- Needed: a bright surround that seats an emergency stop button in the side of a mobile robot, so that it is easy to find and hit but doesn't catch on passing things.
- Button: 22 mm panel type for a 22.3 mm hole, with a 30 mm head that stands 21 mm above its seat. Behind the seat it has 14 mm of thread, a nut 26 across flats, and a body 36 deep.
- Robot cover: plastic, 3 mm thick, with a square opening of 46.4 mm and 6 mm corners. There is free room behind it.
- From the opening's centre, a marker plate begins 34 mm to one side and a ledge 34 mm above. That ledge stands 12 mm proud of the cover, and the button should stay inside it.
- A palm may strike the button with 200 N.
- 800 a year, used indoors.

The button would stand 21 mm out if it sat on the cover, well past the 12 mm ledge. A cup sets its seat 11.5 mm below the cover's face, so the head stands out 9.5 mm.

The piece is moulded in ABS, coloured through, so scratches don't hide it. The colour is yellow, because ISO 13850 asks for a yellow background behind a red emergency stop button. Orange would be bright too, but would miss that need. Walls and floor are about 2.5 mm. The cup is 46 mm square and 14 mm deep, and its sides taper by 4 degrees so that it leaves the mould easily. Inside, 41 mm at the mouth leaves 5.5 mm round the head.

A flange 52 mm square overlaps the cover by 2.8 mm on every side. A blow on the button presses the flange against the cover, so the bond there isn't pulled. The flange also hides the edge of the opening and stays 8 mm from the marker plate. The floor has the standard 22.3 mm hole, and leaves most of the button's thread for its nut.

CAD program (build123d, mm):

```python
"""Stop bezel, moulded in yellow ABS."""

from build123d import *

BUTTON_HOLE = 22.3  # IEC 60947-5-1 panel hole
BEZEL = 52
BEZEL_CUP = 46
BEZEL_DEPTH = 14
BEZEL_WALL = 2.5
CUT = Mode.SUBTRACT


def disc(d, z0, z1, spots=((0, 0),), mode=Mode.ADD, plane=Plane.XY):
    with Locations(*[plane.location * Pos(x, y, (z0 + z1) / 2) for x, y in spots]):
        Cylinder(d / 2, abs(z1 - z0), mode=mode)


def holes(d, spots=((0, 0),), plane=Plane.XY):
    disc(d, -2000, 2000, spots, CUT, plane)


with BuildPart() as p:
    with BuildSketch():
        RectangleRounded(BEZEL, BEZEL, 6)
    extrude(amount=BEZEL_WALL)
    with BuildSketch():
        RectangleRounded(BEZEL_CUP, BEZEL_CUP, 6)
    extrude(amount=-BEZEL_DEPTH, taper=4)
    with BuildSketch(Plane.XY.offset(BEZEL_WALL)):
        RectangleRounded(BEZEL_CUP - 2 * BEZEL_WALL, BEZEL_CUP - 2 * BEZEL_WALL, 4)
    extrude(amount=-BEZEL_DEPTH, taper=4, mode=CUT)
    holes(BUTTON_HOLE)

result = p.part
```
